Each optical module carries its identity on its top face, which is also where the host's heat sink rests. The sink slides along that face each time the module is plugged in.

The flat part of the face is 17.69 wide between rounded edges, and runs from 9 to 71.1 behind the module's front. The surface is plated metal. Up to 3.5 W leaves through it at a case temperature of up to 70 °C, and what we add there should cost no more than 2 degrees. The module's height may grow by no more than 0.1.

It must take printed text and codes that differ from unit to unit, and go on after the final test. We ship 50,000 modules a year.

Unit data is known only after the test, so it goes on a printed label and not into the metal. Polyester (PET) film stands the heat and the rubbing better than paper. It is blanked on a steel-rule die and glued on.

Heat decides the thickness. At 0.05 thick, over 16.6 × 47.3 and at about 0.15 W/mK, the label has 0.42 K/W, so 3.5 W costs 1.5 degrees. That 0.05 must include the glue: 0.025 of film and 0.025 of glue, which conducts about as poorly. The same glue under 0.05 of film would cost 2.2 and miss the limit. At 0.05 the label also takes only half of the height allowed.

No edge should lie on a rounding, where it could lift. The die's cut (about ±0.2 on the width) and the laying of the label (about ±0.3) can move an edge by 0.4. A width of 17.6 would fill the flat but leave only 0.045 on each side. So the label is 16.6 wide, which leaves 0.54 on each side and costs only 0.1 degree more in heat. Corners of 1.2 radius give the sliding sink no point to peel.

The part in FreeCAD (millimetres):

```python
"""Label, drawn about its own middle with the glued face at z = 0. LABEL is the span it covers, measured from the module's front."""

import FreeCAD as App
import Part
from FreeCAD import Vector

LABEL, LABEL_W, LABEL_T, LABEL_R = (16.5, 63.8), 16.6, 0.05, 1.2

width = LABEL_W
length = LABEL[1] - LABEL[0]
thickness = LABEL_T
r = LABEL_R

label = Part.makeBox(width, length, thickness, Vector(-width / 2, -length / 2, 0))
upright = [
    e for e in label.Edges
    if abs(e.Vertexes[0].Z - e.Vertexes[1].Z) > thickness / 2
]
result = label.makeFillet(r, upright)

Part.show(result)
```
